The battery hatch of a survey drone is a thin formed skin, 1.2 mm thick, that would bow on its own seal. Design what stiffens it from below and holds it shut. Stations run aft from the nose, heights up from the ground.

- The hatch crosses the top line at 46 and 301 mm. Its side edges rise from 185 mm high at station 75 to 221 mm at station 301.
- Round the opening runs a ledge 6 mm wide. Its top is 3.2 mm and its underside 4.6 mm below the outer surface.
- Foam 5 mm wide and 3 mm high lies in the 2 mm gap over the ledge and pushes back with about 60 N in all.
- A 3 mm spring bolt points forward at the rear edge, 9 mm below the surface. Its tip reaches 11 mm ahead of that edge.
- Keep clear of the packs: 60 mm to each side and up to 204 mm high, aft of station 120.
- The hatch goes on front first, then swings down 5°, without tools.
- Yearly need: 150.

Held only at its front and rear, 255 mm apart, a 1.2 mm skin would lift off the foam along its flanks. So the part is a light frame bonded under the hatch: a rail beside the seal, a 4 mm wide spine along the middle, and four arches. Rail and arches are 2 mm wide, and the frame is 5.8 mm deep.

Each arch ends in two hooks that come down inside the ledge with 0.1 mm play. Their sloping faces draw the flanks inward and keep the foam squeezed.

A tongue 8 mm wide reaches under the front ledge and falls away behind its crest, so the hatch can swing. At the rear a lug has a 3.4 mm eye for the 3 mm bolt. Whatever would enter the packs' room is cut away. That leaves the rail only 1 to 2 mm deep at station 120, midway between two arches, so the flank is softest there; by station 145 the rail has its full depth again.

The frame follows a doubly curved skin and has undercut hooks, so it is printed in PA12.

The model, in CadQuery:

```python
"""Battery spine."""

import math
import cadquery as cq

HULL_WALL = 1.2
FIT = 0.2  # glue line between a skin and what is bonded into it
PLATE = 2
HULL = [(0, 0, 134, 134), (10, 23, 112, 170), (30, 40, 101, 193), (70, 59, 93, 217), (130, 76, 87, 237), (210, 89, 82, 255), (300, 95, 81, 265),
        (400, 96, 81, 268), (500, 94, 84, 266), (600, 88, 90, 262), (700, 77, 100, 258), (800, 64, 118, 253), (900, 50, 140, 249),
        (1000, 37, 164, 246), (1100, 29, 184, 245), (1170, 25.5, 192, 244), (1225, 24, 194, 242), (1260, 24, 194, 242)]
LENGTH = HULL[-1][0]
BATTERY_OPENING = ([(20, 222), (75, 185), (301, 221), (301, 300), (20, 300)], 11)
HATCH_ENDS = (46, 301)  # where the hatch crosses the top line
LEDGE = 6
SEAL = 2
RIM = 1.4
HATCH_RIBS = (92, 150, 215, 284)  # x of the arches under the hatch
HATCH_FRAME, HATCH_GAP, HOOK_PLAY = (2, 6), 1.4, 0.1  # width and depth of its bars; from its rail, and from its hooks, to the ledge
BULKHEAD = 335
TRAY_Z = 111
PACK, PACK_SWELL = (205, 55, 90), 4  # each pack may grow this much thicker
PAD_ROOM = 4.5
PACK_X = BULKHEAD - PLATE / 2 - PAD_ROOM - PACK[0] / 2  # the packs lie against the bulkhead, where the nose is wide enough for them
PACK_FRONT = PACK_X - PACK[0] / 2


def through(rows, x):
    """The row at x, on curves that pass through all rows and never overshoot them."""
    k = min(max(sum(r[0] <= x for r in rows) - 1, 0), len(rows) - 2)

    def rate(i, c):
        i = min(max(i, 0), len(rows) - 2)
        return (rows[i + 1][c] - rows[i][c]) / (rows[i + 1][0] - rows[i][0])

    def slope(i, c):
        p, q = rate(i - 1, c), rate(i, c)
        return 2 * p * q / (p + q) if p * q > 0 else 0

    h = rows[k + 1][0] - rows[k][0]
    t = (x - rows[k][0]) / h
    return [(1 - t) ** 2 * ((1 + 2 * t) * rows[k][c] + t * h * slope(k, c)) + t * t * ((3 - 2 * t) * rows[k + 1][c] + (t - 1) * h * slope(k + 1, c))
            for c in range(1, len(rows[0]))]


def steps(a, b, count):
    return [a + (b - a) * k / count for k in range(count + 1)]


def slab(x=(-200, 1600), y=(-1400, 1400), z=(-400, 600)):
    """A block between the given limits."""
    return cq.Workplane("XY", origin=(x[0], y[0], z[0])).box(x[1] - x[0], y[1] - y[0], z[1] - z[0], centered=False)


HULL_BY_ROOT = [(math.sqrt(r[0]), *r[1:]) for r in HULL]


def hull_row(x):
    """Half width, bottom, top, widest line, and how full the section is above and below (2 is an ellipse)."""
    half, bottom, top = through(HULL_BY_ROOT, math.sqrt(min(max(x, 0), LENGTH)))
    full = through([(0, 1), (700, 1), (1225, 0), (1400, 0)], x)[0]
    return half, bottom, top, bottom + (top - bottom) * (0.5 + 0.02 * full), 2 + 0.05 * full, 2 + 0.55 * full


def inside(x, inset):
    """The row at x, inset square to the skin."""
    near = [(hull_row(x + inset * math.sin(t)), inset * math.cos(t)) for t in steps(-1.4, 1.4, 20)]
    return min(r[0] - d for r, d in near), max(r[1] + d for r, d in near), min(r[2] - d for r, d in near), *hull_row(x)[3:]


def oval(row, turn):
    """The point (y, z) of a section at an angle from its widest line."""
    half, bottom, top, mid, above, below = row
    s, c = math.sin(turn), math.cos(turn)
    n, high = (above, top - mid) if s > 0 else (below, mid - bottom)
    r = (abs(s) ** n + abs(c) ** n) ** (-1 / n)
    return half * r * c, mid + high * r * s


def hull_side(x, z, inset):
    """y of the fuselage's right side."""
    half, bottom, top, mid, above, below = inside(x, inset)
    n, high = (above, top - mid) if z > mid else (below, mid - bottom)
    return half * max(1 - abs((z - mid) / high) ** n, 0) ** (1 / n)


def on_line(x):
    """An upright plane on the fuselage's top line: x aft along it, y out of the skin."""
    before, here, after = (hull_row(u)[2] for u in (x - 1, x, x + 1))
    return cq.Plane(origin=(x, 0, here), xDir=(2, 0, after - before), normal=(0, -1, 0))


def hull(inset):
    """The upper part of the fuselage's body, around the battery hatch."""
    front = [inset + u * u for u in steps(0.4, 20, 70)]
    sections = []
    for x in front + steps(front[-1], LENGTH + 14 + inset, 80)[1:]:
        row = inside(x, inset)
        end = math.radians(120)
        sections.append([cq.Vector(x, *oval(row, math.radians(90) + a)) for a in steps(-end, end, 48)])
    skin = cq.Face.makeSplineApprox(sections, tol=0.04, minDeg=3, maxDeg=3)
    block = slab(x=(40, 310), y=(-130, 130), z=(170, 301)).val()
    return cq.Workplane(obj=block.split(skin)).solids("<Z")


def across(which, grow, reach=130):
    """What an opening, seen from the side, covers from side to side."""
    return (
        cq.Workplane("XZ")
        .polyline(which[0]).close()
        .offset2D(grow, "intersection")
        .extrude(reach, both=True)
        .edges("|Y").fillet(which[1] + grow)
    )


RIM_DEPTH = HULL_WALL + SEAL + RIM
LATCH_SEAT = RIM_DEPTH + 0.6
BOLT_DEPTH = LATCH_SEAT + 3.8  # of a hatch latch's bolt, under the skin
BOLT, EYE = 3, 3.4
PACK_BAY = (PACK[1] + PACK_SWELL + 1, TRAY_Z + PLATE / 2 + PACK[2] + 2)  # half width and top of the room that is kept for the packs
TONGUE_CREST = (3, 0.22)  # behind the opening's edge; under the middle of the rim, whose arch comes down to the tongue's two sides


def hook(which, x, side):
    """At the end of an arch: a wedge that comes down inside the ledge, draws the hatch's flank in on its foam and keeps it there."""
    (x0, z0), (x1, z1) = which[0][1:3]
    width, slope = HATCH_FRAME[0], math.atan2(z1 - z0, x1 - x0)
    edge = [(u, z0 + (u - x0) * math.tan(slope) + LEDGE / math.cos(slope)) for u in (x - width / 2, x + width / 2)]
    y, z = min(hull_side(u, v, RIM_DEPTH) for u, v in edge) - HOOK_PLAY, edge[0][1]
    corners = [(side * (y + u), z + v) for u, v in ((0, 3), (-10, 10), (-4.5, -5), (-2.5, -5), (0, -1))]
    return cq.Workplane("YZ", origin=(x - width / 2, 0, 0)).polyline(corners).close().extrude(width)


def hatch_spine(which, ends, arches, crest):
    """The frame that is bonded under a hatch and holds it on the foam all round: a spine, arches with a hook at each end, and a rail along the seal.

    The foam stays a quarter to a third squeezed. A tongue reaches under the rim in front, and the latch's bolt bears in an eye behind"""
    front, rear = (on_line(x) for x in ends)
    width, depth = HATCH_FRAME

    bays = across(which, -LEDGE - HATCH_GAP - width, 140).cut(slab(y=(-width, width)))
    for x in arches:
        bays = bays.cut(slab(x=(x - width / 2, x + width / 2)))
    spine = across(which, -LEDGE - HATCH_GAP).cut(bays).cut(hull(HULL_WALL + depth))

    for x in arches:
        for side in (-1, 1):
            spine = spine.union(hook(which, x, side))

    # Depths under the rim; it falls away behind, so the hatch can swing
    tongue = [(9.5, crest + 1), (TONGUE_CREST[0], crest), (1.5, crest + 0.9), (1.5, 3.4), (15, 7)]
    spine = spine.union(
        cq.Workplane(front)
        .polyline([(9.5, 0), *((x, -RIM_DEPTH - under) for x, under in tongue), (26, 0)]).close()
        .extrude(4, both=True)
    )

    eye_height = BOLT_DEPTH + 4.2
    spine = spine.union(
        cq.Workplane(rear)
        .center(-LEDGE - 2.6, -eye_height / 2)
        .rect(3.4, eye_height)
        .extrude(4.5, both=True)
    )

    spine = spine.intersect(hull(HULL_WALL + FIT))
    bolt_hole = cq.Solid.makeCylinder(
        EYE / 2, 10, rear.toWorldCoords((-14, (EYE - BOLT) / 2 - 0.03 - BOLT_DEPTH, 0)), rear.xDir
    )
    pack_room = slab(x=(PACK_FRONT - PAD_ROOM, BULKHEAD), y=(-PACK_BAY[0], PACK_BAY[0]), z=(TRAY_Z, PACK_BAY[1]))
    return spine.cut(cq.Workplane(obj=bolt_hole)).cut(pack_room)


result = hatch_spine(BATTERY_OPENING, HATCH_ENDS, HATCH_RIBS, TONGUE_CREST[1])
```
